- A universal joint at the foot of an outdoor leg needs a flexible cover against rain, dust and sun. The joint holds grease.
- Datum: the sloping face of the foot; heights run along the leg.
- Foot seat: 49 mm round, from 0 to 10 mm.
- Yoke seat: 49 mm round, from 30.5 to 39.5 mm, under a wider collar.
- Motion: the yoke tilts up to 8° each way about two crossed axes, at 16.5 and 24 mm. The leg's stroke does not reach this joint.
- Inside: the joint's forks are 41 mm across when straight.
- Outside: 70 mm across is free.
- Fitting: from below, over the foot's 56 mm base, before the leg is bolted down.
- Temperature −20 to 50 °C; quantity 150 a year.

This cover only has to bend, within the 20.5 mm between two seats. Two folds are enough: at 8° the crests, 31 mm from the axis, move 31 × sin 8° = 4.3 mm, or about 2.2 mm for each 9.75 mm fold. The folds lie around the middle of the two joint axes, so one side closes about as much as the other opens.

I mould it in chloroprene, which bears sun and rain outside and grease inside. A compression mould with a core suits 150 a year, and the rubber stretches enough to come off the core and to pass the 56 mm base.

The root between the folds has a 49 mm bore, which leaves 4 mm each side of the straight forks for their swing. The crests are about 63 mm across. Flanks of 1.2 to 1.6 mm stay supple. Each end is a plain 10 mm cuff, 0.3 mm smaller than its seat, so it holds its place while a band clamp is tightened.

CAD program (build123d, mm):

```python
"""Boot."""

from build123d import *

SEAT_D, SEAT_L = 49, 10  # under the rubber cuffs
COLLAR_Z = 39.5
RUBBER_T = 1.2
CREST_R = 1
SQUEEZE = 0.3
BOOT_D, BOOT_FOLDS = 62, 2
CUFF_R = (SEAT_D - SQUEEZE) / 2
length = COLLAR_Z
outside = BOOT_D
bore = SEAT_D
folds = BOOT_FOLDS

pitch = (length - 2 * SEAT_L) / folds

def skin(cuff, root, crest, *flat):
    radii = [cuff, *[crest, root] * (folds - 1), crest, cuff]
    return [(cuff, 0), *[(r, SEAT_L + k * pitch / 2 + dz) for k, r in enumerate(radii) for dz in flat], (cuff, length)]

with BuildPart() as sleeve:
    with BuildSketch(Plane.XZ) as wall:
        Polygon(*skin(CUFF_R + RUBBER_T, bore / 2 + RUBBER_T, outside / 2 + CREST_R, 0),
                *skin(CUFF_R, bore / 2, outside / 2 - 2 * RUBBER_T, -RUBBER_T / 2, RUBBER_T / 2)[::-1], align=None)
        fillet(wall.vertices().group_by(Axis.X)[-1], CREST_R)
    revolve(axis=Axis.Z)

result = sleeve.part
```
